This seal keeps paint mist and splashes out of the wiring box of a robot, between a milled iron face and a faced lid of 192 × 298 mm that stand 1 mm apart when screwed down. From the robot's turning axis, with x forward, the box opening spans x = −345 to −184 and y = ±130, its rear wall is only 10 mm thick, and M5 screws pass at (−343, ±132), (−181, ±132), (−349, ±55) and (−176, 0). It works at 5 to 40 °C, is opened for service, and 1,500 are used a year.

A flat gasket suits two machined faces and can be lifted off and laid back. It is die-cut in one piece from 1.2 mm NBR sheet. Closing to 1 mm squeezes it by 0.2 mm, or 17 %. No metal stop sets this gap, so the screws are tightened evenly, and only until it is 1 mm.

The band is 10 mm wide, as wide as the thin rear wall, and measures 182 × 288 mm outside, so it stays within the lid's edge. Round each screw it widens into an eyelet of 13 mm with a 5.5 mm hole. With the eyelets the gasket measures 186 mm from front to rear, still within the lid's 192 mm. The eyelets seal the screw holes and, if the screws are first pushed through lid and gasket, hold the soft ring in place while the lid goes on. The corner screws lie close to the band's inner edge, so there the eyelets stand inwards as lobes.

The part in build123d (millimetres):

```python
"""Lid gasket."""

import math
from collections import namedtuple
from build123d import *

PLAN = Plane.XY
Bolting = namedtuple("Bolting", "plane spots size length head joint")  # levels under the heads and of the joint
CLEARANCE = {3: 3.4, 4: 4.5, 5: 5.5, 6: 6.6, 8: 9, 10: 11, 16: 18.5}
GASKET, GASKET_GAP = 1.2, 1  # NBR of 50 Shore A: thickness of the sheet, and of the gap that it fills


def polar(r, angle, centre=(0, 0)):
    return centre[0] + r * math.cos(math.radians(angle)), centre[1] + r * math.sin(math.radians(angle))


def grown(corners, by):
    return [(u, v, r + by) for u, v, r in corners]


def oblong(u0, u1, v0, v1, r):
    """An outline is a list of corner circles (u, v, radius), anticlockwise; a negative radius is a hollow corner."""
    (u0, u1), (v0, v1) = sorted((u0, u1)), sorted((v0, v1))
    return [(u0 + r, v0 + r, r), (u1 - r, v0 + r, r), (u1 - r, v1 - r, r), (u0 + r, v1 - r, r)]


BASE_TOP = 125
BASE_REAR = -360
BOX_FRONT = -168
BOX_HALF = 146
LID_PLAN = oblong(BASE_REAR, BOX_FRONT, -BOX_HALF - 3, BOX_HALF + 3, 20)
LID_FACE = BASE_TOP + GASKET_GAP
LID_BOLTS = Bolting(PLAN, [(x, y) for x in (-343, -181) for y in (-132, 132)] + [(-349, 55), (-349, -55), (-176, 0)], 5, 14, LID_FACE + 4, BASE_TOP)


def tangents(corners):
    """For each corner circle of an outline: where the outline meets it, the middle of its arc, and where it leaves."""
    normals = []
    for (u0, v0, r0), (u1, v1, r1) in zip(corners, [*corners[1:], corners[0]]):
        normals.append(math.degrees(math.atan2(v1 - v0, u1 - u0) - math.acos((r0 - r1) / math.hypot(u1 - u0, v1 - v0))))
    arcs = []
    for (u, v, r), come, go in zip(corners, [normals[-1], *normals], normals):
        turn = (go - come) % 360 if r > 0 else -((come - go) % 360)
        arcs.append([polar(r, come + turn * part, (u, v)) for part in (0, 0.5, 1)])
    return arcs


def outline(corners):
    with BuildSketch() as sketch:
        if len(corners) == 1:
            with Locations(corners[0][:2]):
                Circle(corners[0][2])
        else:
            arcs = tangents(corners)
            with BuildLine():
                for arc, following in zip(arcs, [*arcs[1:], arcs[0]]):
                    ThreePointArc(*arc)
                    Line(arc[2], following[0])
            make_face()
    return sketch.sketch


corners = grown(LID_PLAN, -5)
width = 10
bolting = LID_BOLTS

with BuildPart() as sheet:
    with BuildSketch():
        add(outline(corners))
        add(outline(grown(corners, -width)), mode=Mode.SUBTRACT)
        with Locations(*bolting.spots):
            Circle(bolting.size + 1.5)
            Circle(CLEARANCE[bolting.size] / 2, mode=Mode.SUBTRACT)
    extrude(amount=GASKET)

result = sheet.part
```
